- Keeps fingers and stones out of the belt where it runs onto a rear wheel's pulley.
- Datum: axle centre, on the outer face of the 10 mm plate that carries the axle.
- The belt runs 15 to 40 mm inboard of that face. Its back is 144.5 mm from the axle's centre.
- The motor's pulley, 70 mm across its flanges, is 370 mm ahead and 130 mm up. The plate runs forward toward it.
- The tyre's side is 44 mm inboard.
- The axle's head is 30 mm across and stands out from the plate.
- Two M5 threads in the plate: 118 mm ahead and 59 up, and 25 ahead and 35 up.
- Stones, water, and shaking from the road.
- 100 a year.

A shallow dish that opens toward the wheel covers pulley and belt from outside. At 100 a year I vacuum-form it from ABS with a 2.5 mm wall, then rout and drill it. The form needs draft, so the rim widens by 3 degrees toward the wheel, and its outer edge has an 8 mm radius.

The dish lies on the plate's outer face, and its rim reaches 38 mm inboard. That covers all but the last 2 mm of the belt and stays 6 mm outside the plane of the tyre's side. Inside, at least 11 mm remain to the belt's back.

In front it ends 210 mm ahead of the axle and is open, so that plate and belt can pass. The 34 mm hole clears the axle's head by 2 mm all round, so the axle can be drawn with the case in place. The rim surrounds the pulley, so the case comes off before the wheel.

Both screws sit ahead of the axle, so the rear half overhangs. That wants a trial on rough road.

The part in CadQuery (millimetres):

```python
"""Belt case. Covers the wheel's pulley and the belt where it runs in.
Drawn in the vehicle's place: x to the tail, y outward from the vehicle's middle, z up from the road.
The datum, the axle's centre on the plate's outer face, is at (840, 94, 275)."""

import math
import cadquery as cq

sin = lambda degrees: math.sin(math.radians(degrees))
cos = lambda degrees: math.cos(math.radians(degrees))
tan = lambda degrees: math.tan(math.radians(degrees))
heading = lambda x, y: math.degrees(math.atan2(y, x))
DRAFT = 3
BOND = 0.2
TYRE_R = 275
REAR_AXLE_X = 840
SWING_Y = 84
SWING_PLATE = 10
ROAD_MOTOR = (470, 405)
BELT_Y = 54
BELT_PITCH = 8
TEETH = (24, 112)
BELT_CASE_WALL, BELT_CASE_ROOM, BELT_CASE_FRONT, BELT_CASE_SCREWS = 2.5, 16, 630, ((722, 334), (815, 310))
GUARD_RIM = 520
CLEAR = {3: 3.4, 4: 4.5, 5: 5.5, 6: 6.6, 8: 9, 10: 11}


def belt_outline(plane, a, b):
    """Tangents round two circles (x, y, r), counter-clockwise."""
    slope = heading(b[0] - a[0], b[1] - a[1])
    lean = math.degrees(math.acos((a[2] - b[2]) / math.dist(a[:2], b[:2])))
    on = lambda c, angle: (c[0] + c[2] * cos(angle), c[1] + c[2] * sin(angle))
    return (
        plane.moveTo(*on(a, slope + lean))
        .threePointArc(on(a, slope + 180), on(a, slope - lean))
        .lineTo(*on(b, slope - lean))
        .threePointArc(on(b, slope), on(b, slope + lean))
        .close()
    )


SWING_OUT = SWING_Y + SWING_PLATE
REAR_AXLE_D = 30
REAR_AXLE_AT = (REAR_AXLE_X, TYRE_R)
PULLEY_R = [n * BELT_PITCH / math.tau - 0.7 for n in TEETH]
in_plan = lambda y: cq.Workplane("XZ", origin=(0, y, 0))       # a plate whose z runs toward -y from there
BELT_CASE_HOLE_D, BELT_CASE_Y = REAR_AXLE_D + 4, (BELT_Y + 2, SWING_OUT + BOND / 2 + BELT_CASE_WALL)


def belt_case_body(wall=0):
    room = BELT_CASE_ROOM - wall * (1 - tan(DRAFT))
    return (
        belt_outline(in_plan(BELT_CASE_Y[1] - wall), (*ROAD_MOTOR, PULLEY_R[0] + room), (*REAR_AXLE_AT, PULLEY_R[1] + room))
        .extrude(60, taper=-DRAFT)
        .faces(">Y").edges().fillet(8 - wall)
    )


kept = cq.Workplane("XY", origin=(BELT_CASE_FRONT, BELT_CASE_Y[0], 0)).box(
    1100 - BELT_CASE_FRONT, BELT_CASE_Y[1] - BELT_CASE_Y[0], GUARD_RIM, centered=False
)
axle_hole = in_plan(SWING_OUT).center(*REAR_AXLE_AT).circle(BELT_CASE_HOLE_D / 2).extrude(-10)
screw_holes = in_plan(SWING_OUT).pushPoints(BELT_CASE_SCREWS).circle((CLEAR[5] + 0.5) / 2).extrude(-10)

result = (
    belt_case_body()
    .cut(belt_case_body(BELT_CASE_WALL))
    .intersect(kept)
    .cut(axle_hole)
    .cut(screw_holes)
)
```
